- Output half of a slipping clutch in a toy robot's lift. It drives the robot's back, and lets go when a child holds the figure.
- Datum: the bearing wall beside it, measured along the axis.
- It is fixed on a headed 2.5 mm steel pin that turns with it, and holds a spring on that pin shut: 15 N, about 18 N as the clutch slips.
- Driven part: a nylon sector, module 0.7, 40 teeth, shift -0.3, from 2.55 to 6.05 mm, its axis 17.5 mm away.
- Facing it, a nylon gear with its face at 8.48 mm slides along the pin. Its ramps will copy this piece's.
- Slip wanted near 50 mN m greased. It must never lock; dry, expect up to 110 mN m.
- 200,000 a year, greased.

The 17.5 mm centre distance makes 50 teeth in all, so this pinion has 10. A shift of +0.3 strengthens their roots. Dry slip puts 110 / 3.5 = 31 N on a tooth. The teeth run 6.3 mm to a flange, which covers the full width of the 3.5 mm sector; the dry case is still to be tested.

The flange is 10.4 mm across and carries six ramps, 0.6 mm high, between radii of 2.9 and 4.9 mm. Their flanks lean 60° from the axis, so by themselves they lock only at a friction above 1.7. With grease at 0.1 they slip at 18 N x tan 36° x 3.9 mm = 51 mN m.

The piece is acetal, to slide on the nylon gear. Its 2.48 mm bore grips the pin over 7.4 mm, behind a 0.3 mm lead-in, and so closes the clutch without a clip. Teeth lie in one half of the mould and ramps in the other.

CAD program (FreeCAD, mm):

```python
"""Clutch pinion. z = 0 is its toothed end, 0.15 mm from the bearing wall; the ramps point to +z."""

import math

import FreeCAD as App
import Part
from FreeCAD import Vector

AXLE = 2.5
TIGHT = 0.02

LIFT_PINION = (0.7, 10, 0.3)
BACKLASH = 0.1
CLUTCH_X = (11.3, 19.0)
DOGS, DOG_H, DOG_RAMP = 6, 0.6, math.tan(math.radians(60))  # the flanks lean 60 degrees from the axis, far from locking


def polar(radius, angle):
    return Vector(radius * math.cos(angle), radius * math.sin(angle), 0)


def led_in(d, mouth, end):
    """A bore of this size at its end, with a lead-in at its mouth."""
    bore = Part.makeCylinder(d / 2, mouth + 0.1 - end, Vector(0, 0, end))
    lead = Part.makeCone(d / 2 - 0.1, d / 2 + 0.4, 0.5, Vector(0, 0, mouth - 0.4))
    return bore.fuse(lead)


def facets(corners, sides):
    """A faceted block through these corners."""
    faces = []
    for side in sides:
        points = [corners[i] for i in side]
        faces.append(Part.Face(Part.makePolygon(points + points[:1])))
    return Part.Solid(Part.Shell(faces))


def tooth_outline(gear, backlash=BACKLASH):
    """Involute teeth of 20 degrees, the first on +x: for each its points from root to root."""
    module, teeth, shift = gear
    pitch = module * teeth / 2
    base = pitch * math.cos(math.radians(20))
    root = pitch + module * (shift - 1.25)
    tip = pitch + module * (min(shift, 0.2) + 1)

    def involute(r):
        return math.sqrt(max((r / base) ** 2 - 1, 0)) - math.acos(min(base / r, 1))

    def half(r):
        thickness = module * (math.pi / 2 + 2 * shift * math.tan(math.radians(20))) - backlash / 2
        return thickness / (2 * pitch) + involute(pitch) - involute(r)

    radii = [root, (max(root, base) + tip) / 2 - 0.1 * module, tip]
    outline = []
    for k in range(teeth):
        middle = 2 * math.pi * k / teeth
        outline.append([polar(r, middle - half(r)) for r in radii]
                       + [polar(r, middle + half(r)) for r in reversed(radii)])
    return outline


def toothed(gear):
    """The face of a gear."""
    teeth = tooth_outline(gear)
    edges = []
    for t, following in zip(teeth, teeth[1:] + teeth[:1]):
        edges += [
            Part.Arc(*t[:3]).toShape(),
            Part.LineSegment(t[2], t[3]).toShape(),
            Part.Arc(*t[3:]).toShape(),
            Part.LineSegment(t[5], following[0]).toShape(),
        ]
    return Part.Face(Part.Wire(edges))


def dogs(face):
    """The clutch's ramped teeth, which ride over each other when the clutch slips."""
    turn = App.Rotation(Vector(0, 0, 1), 90 / DOGS)
    corners = []
    for z in (-0.2, DOG_H):
        for r in (2.9, 4.9 - z / 5):
            p = turn.multVec(Vector(r, (DOG_H / 2 - z) * DOG_RAMP, 0))
            corners += [Vector(p.x, -p.y, face + z), Vector(p.x, p.y, face + z)]
    # bottom, top, inside, outside and the two flanks
    sides = [(0, 1, 3, 2), (4, 6, 7, 5), (0, 4, 5, 1), (2, 3, 7, 6), (0, 2, 6, 4), (1, 5, 7, 3)]
    tooth = facets(corners, sides)
    return [tooth.rotated(Vector(0, 0, 0), Vector(0, 0, 1), k * 360 / DOGS) for k in range(DOGS)]


length = CLUTCH_X[1] - CLUTCH_X[0]
pinion = toothed(LIFT_PINION).extrude(Vector(0, 0, length - 1))
disc = Part.makeCylinder(10.4 / 2, 1.4, Vector(0, 0, length - 1.4))
pinion = pinion.multiFuse([disc] + dogs(length)).removeSplitter()
pinion = pinion.cut(led_in(AXLE - TIGHT, length, -1)).removeSplitter()

result = pinion
Part.show(result)
```
